- Holds one motor and one rotor shaft of a toy quadcopter, and is its landing foot.
- Datum: rotor axis at floor level, x outboard.
- Motor: 8 × 16 can, shaft up, axis x −10.5, upper face z 23.7. It can warm its seat by 60 K and needs air. Its two 0.6 leads leave the lower end and rise between can and wall.
- Bushes on the rotor axis: 3 × 2 from z 15.4, 4 × 2 from z 23.2. A gear turns above z 25.2.
- The gears jam if their centres close by 0.075 mm.
- Lower shell: opening round radius 6.1 at x −10.5 and 7.2 at x −1.2. Support ribs at z 23.2, 12 mm out, at 0° and ±142°; screw cup at x −21.
- Upper shell: ribs at z 24 over the same places; 3.5 boss at x −21. Two keeper ribs at x −11.5, from 3 mm out on either side, stand on the carrier's rim at z 24, 0.3 over the motor.
- A 110 g aircraft may fall 1.5 m onto this foot.
- Two mould slides at most; 400,000 a year.

With only 0.075 mm to spare between the gear centres, I can't split the seats over two pieces. One moulding therefore holds the motor and both bushes, and one stepped core pin forms both bush seats.

Three ribs grip the can at 7.91 mm, 0.09 mm tight, and their steps stop it at the right height. In glass-filled polypropylene 60 K opens that grip by about 0.02 mm. Unfilled, it would lose about half. The bush seats are 2.98 and 3.97 mm.

The foot is a closed cup with 0.8 mm walls that widens upward, so it drops through the shell from above and leaves its mould easily. But the ribs' grip faces have no draft over 15 mm, nor have the bush seats over 2 mm and 1.3 mm, so their cores must be polished along the draw. Three ears, 0.84 mm thick, go into the 0.8 mm gap between the shells' ribs and are nipped there. They carry the landing together with the rim under the keeper ribs and a fourth ear at the screw, whose collar centres the upper boss. Two slots on each side cool the motor. They use both slides.

CAD program (build123d, mm):

```python
"""Motor carrier. One moulding holds the motor and both bushes, and so fixes the centres of the gears."""

import math
from build123d import *

SEAM = 24  # height at which the shells meet
DRAFT = 0.7  # degrees, on the tube for the bushes; the grip ribs have 0.55
PLAY = 0.25  # between mouldings that only drop into each other
MODULE, PINION_TEETH, GEAR_TEETH = 0.3, 10, 60
CENTRES = MODULE * (PINION_TEETH + GEAR_TEETH) / 2
MOTOR_L = 16
MOTOR_FACE = 23.7
BUSH_L = 2
LOWER_SEAT, UPPER_SEAT = 2.98, 3.97  # one stepped core pin forms both in the carrier, each with its shoulder
LOWER_BUSH_Z = 15.4
UPPER_BUSH_Z = 23.2
GEAR_Z = UPPER_BUSH_Z + BUSH_L
POD_FLOOR = 19.2
FOOT = [(0, 5.35, -10.3, 5.35), (4.8, 5.45, -10.3, 5.45)]
FAIRING = [FOOT[-1], (9.5, 5.6, -6.6, 5.9), (14.4, 5.75, -3.6, 6.5), (POD_FLOOR, 5.9, -1.2, 7)]
EAR_Z, TUB_TOP = 23.2, SEAM + 0.04  # the ears stand proud of the seam, so that the shell screws nip them
TUB = [FAIRING[-1], (EAR_Z, 5.98, -1.2, 7.08), (TUB_TOP, 5.96, -1.2, 7.06)]
EARS, EAR_R, EAR_WIDTH, CARRIER_SCREW_AT = (0, 142, -142), 12.1, 3.6, -21  # three ears between ribs, two of them over the foot, and a fourth under a screw
CARRIER_WALL, CARRIER_FLOOR = 0.8, 1
MOTOR_GRIP, GRIP_RIBS, LEDGE_R = 7.91, (0, 135, -135), 3.3  # three crush ribs hold the can from end to end
TUBE_R, TUBE_TOP, TUBE_BORE, TUBE_FLOOR = 2.9, GEAR_Z - 0.4, 2.5, 8
SLOT_AT, SLOT_WIDTH, SLOT_SPAN = (-10.3, -12.6), 1.1, (11.5, 18)  # cooling slots
CLEAR = 2.1
BOSS_D = 3.5
CUP_D = 5.3
COLLAR_HIGH = 1.2
RIB = 0.9


def turned(profile, depth=0):
    """A solid of revolution from its half section, sunk by depth."""
    corners = [(0, profile[0][1], 0), *profile, (0, profile[-1][1], 0)]
    points = [Vector(r, z) for r, z, _ in corners]
    inward = [(b - a).normalized().rotate(Axis.Z, 90) for a, b in zip(points, points[1:])]
    points = [p + (m + n) * (depth / (1 + m.dot(n))) for p, m, n in zip(points, inward[:1] + inward, inward + inward[-1:])]
    with BuildPart() as body:
        with BuildSketch(Plane.XZ) as section:
            Polygon(*points, align=None)
            for point, (_, _, radius) in zip(points, corners):
                if radius > depth:
                    fillet(section.vertices().sort_by_distance(point)[0], radius - depth)
        revolve(axis=Axis.Z)
    return body.part


def post(d, z0, z1, at=(0, 0)):
    """A round boss or core pin, d across at z0, that widens by the draft toward z1."""
    wide = d + 2 * abs(z1 - z0) * math.tan(math.radians(DRAFT))
    low, high = (d, wide) if z0 < z1 else (wide, d)
    return Solid.make_cone(low / 2, high / 2, abs(z1 - z0), Plane((*at, min(z0, z1))))


def rib(length, width, z0, z1, at=(0, 0), draft=DRAFT):
    """A block, length by width at z0, that widens by the draft toward z1."""
    more = 2 * abs(z1 - z0) * math.tan(math.radians(draft))
    return Solid.make_loft([Wire.make_rect(length + m, width + m, Plane((*at, z))) for m, z in ((0, z0), (more, z1))], ruled=True)


def boss_collar(z):
    """A collar with a lead-in, which centres a boss of the upper shell and keeps wires from under it."""
    bore, top = (BOSS_D + PLAY) / 2, z + COLLAR_HIGH
    with BuildPart() as collar:
        with BuildSketch(Plane.XZ):
            Polygon((bore, z), (CUP_D / 2, z), (CUP_D / 2, top), (bore + 0.3, top), (bore, top - 0.3), align=None)
        revolve(axis=Axis.Z)
    return collar.part


def egg(z, foot_r, centre, fairing_r, less=0):
    """An outline round the motor's foot and the fairing toward the rotor shaft."""
    a, b, ra, rb = Vector(-CENTRES, 0, z), Vector(centre, 0, z), foot_r - less, fairing_r - less
    slope = (rb - ra) / (centre + CENTRES)
    left, right = (Vector(-slope, way * math.sqrt(1 - slope**2), 0) for way in (1, -1))
    return Wire([Edge.make_three_point_arc(a + left * ra, a - Vector(ra, 0, 0), a + right * ra), Edge.make_line(a + right * ra, b + right * rb),
                 Edge.make_three_point_arc(b + right * rb, b + Vector(rb, 0, 0), b + left * rb), Edge.make_line(b + left * rb, a + left * ra)])


def cooling_slot(x, side):
    """A slot in one side of the foot, drafted for a slide."""
    low, high = SLOT_SPAN
    with BuildPart() as slot:
        with BuildSketch(Plane((x, side * 3.7, (low + high) / 2), x_dir=(0, 0, 1), z_dir=(0, side, 0))):
            SlotOverall(high - low, SLOT_WIDTH)
        extrude(amount=4, taper=-1)
    return slot.part


def carrier_body(less=0):
    """Foot, fairing and tub as one solid, sunk by less."""
    foot = [(FOOT[0][0] + CARRIER_FLOOR * less / CARRIER_WALL, *FOOT[0][1:]), FOOT[1]]
    fairing = [(z, r, centre - 0.45 * less * (k > 0), wide) for k, (z, r, centre, wide) in enumerate(FAIRING)]
    tub = [(z, r, centre - 0.45 * less, wide) for z, r, centre, wide in TUB]
    if less:
        tub = [tub[0], (TUB_TOP + 1, tub[0][1] + 0.11, tub[0][2], tub[0][3] + 0.11)]
    with BuildPart() as body:
        add(Solid.make_loft([egg(*row, less) for row in foot], ruled=True))
        add(Solid.make_loft([egg(*row, less) for row in fairing]))
        add(Solid.make_loft([egg(*row, less) for row in tub], ruled=True))
        if not less:
            fillet(body.faces().sort_by(Axis.Z)[0].edges(), 0.7)
    return body.part


motor, screw, ledge = (-CENTRES, 0), (CARRIER_SCREW_AT, 0), MOTOR_FACE - MOTOR_L
reach = lambda a: 3 if a else CENTRES - TUBE_R - LEDGE_R + 0.5
fittings = [Pos(*motor) * Rot(0, 0, a) * rib(reach(a), RIB - 0.1, MOTOR_FACE - 0.2, 0, (LEDGE_R + 0.2 + reach(a) / 2, 0), draft=0.55) for a in GRIP_RIBS]
fittings += [post(2 * TUBE_R, TUBE_TOP, 0)]
with BuildPart() as carrier:
    add(carrier_body())
    with BuildSketch(Plane.XY.offset(EAR_Z)):
        with Locations(*[Rot(0, 0, a) for a in EARS]):
            Rectangle(EAR_R, EAR_WIDTH, align=(Align.MIN, Align.CENTER))
        with Locations((CARRIER_SCREW_AT + 3, 0)):
            SlotCenterToCenter(6, CUP_D)
        with Locations(screw):
            Circle(CLEAR / 2, mode=Mode.SUBTRACT)
    extrude(amount=TUB_TOP - EAR_Z)
    add(Pos(*screw) * boss_collar(TUB_TOP))
    add(carrier_body(CARRIER_WALL), mode=Mode.SUBTRACT)
    within = carrier_body(CARRIER_WALL / 2)
    add([piece for fitting in fittings for piece in (within & fitting).solids()])
    # the ribs grip the motor's can up to its pinion end, and their steps are its stop
    grip = MOTOR_GRIP / 2
    add(Pos(*motor) * turned([(grip, ledge, 0), (grip, MOTOR_FACE - 0.8, 0), (grip + 0.4, MOTOR_FACE - 0.1, 0)]), mode=Mode.SUBTRACT)
    lower, upper, lower_top = LOWER_SEAT / 2, UPPER_SEAT / 2, LOWER_BUSH_Z + BUSH_L
    bore = turned([(TUBE_BORE / 2 - 0.1, TUBE_FLOOR, 0), (TUBE_BORE / 2, LOWER_BUSH_Z, 0), (lower, LOWER_BUSH_Z, 0), (lower, lower_top, 0), (lower + 0.15, lower_top + 0.5, 0),
                   (lower + 0.22, UPPER_BUSH_Z, 0), (upper, UPPER_BUSH_Z, 0), (upper, TUBE_TOP - 0.3, 0), (upper + 0.2, TUBE_TOP + 0.1, 0)])
    add(bore & carrier_body(CARRIER_WALL), mode=Mode.SUBTRACT)
    add([cooling_slot(x, side) for x in SLOT_AT for side in (1, -1)], mode=Mode.SUBTRACT)

result = carrier.part
```
